Two hooks that catch the needle threads of a sewing machine swing together on one shaft under the work surface.

All positions run along the axis from the front end of the front bush.
- Bronze bushes, 12.00 mm bore: 0 to 24 mm, and 88.5 to 112.5 mm.
- Between them sit a stop collar (24 to 34 mm), two hook levers (34.5 to 41.5 and 44.5 to 51.5 mm) and a drive rocker (76.4 to 88.4 mm). All have 12 mm bores. The levers and rocker have slit hubs that clamp.
- Each hook lever must be free to slide and turn for setting, then hold anywhere.
- The bore in the frame is closed about 9 mm before the front bush.
- Each hook, at 76 mm radius, loads its lever with about 1 Nm, reversing 1,400 times a minute.
- Oil by can. 300 a year.

Since the levers must clamp at any place and angle, the shaft has no flats, spots or steps. It is a plain piece of 42CrMo4 drawn bar, ground to 11.96 mm, which leaves 0.04 mm for oil in the bushes and lets the hubs slide on before they are drawn shut.

Stiffness matters more than strength. Both hooks together put 2 Nm through it, only 6 MPa in torsion. Over the 44 mm between the rocker and the farther hook lever it twists 2,000 x 44 / (80,000 x 2,010) = 0.00055 rad, which moves the hook's tip 0.04 mm. That leaves the timing as set.

It is 111 mm long, so it nearly fills both bushes and stays inside their 112.5 mm outer span. Chamfers of 0.6 mm at the ends lead it through bushes and hubs when it is pushed in from one end.

CAD program (CadQuery, mm):

```python
"""Looper shaft. Its front end is z = 0, 1 mm behind the front end of the front bush; the rear lies toward -z."""

import cadquery as cq

RUN = 0.04
SHAFT_D = 12


def shaft(d, length):
    """A ground shaft from z = -length up to 0."""
    r = (d - RUN) / 2
    return (
        cq.Workplane("XY", origin=(0, 0, -length))
        .circle(r)
        .extrude(length)
        .faces("<Z or >Z")
        .edges()
        .chamfer(0.6)
    )


result = shaft(SHAFT_D, 111)
```
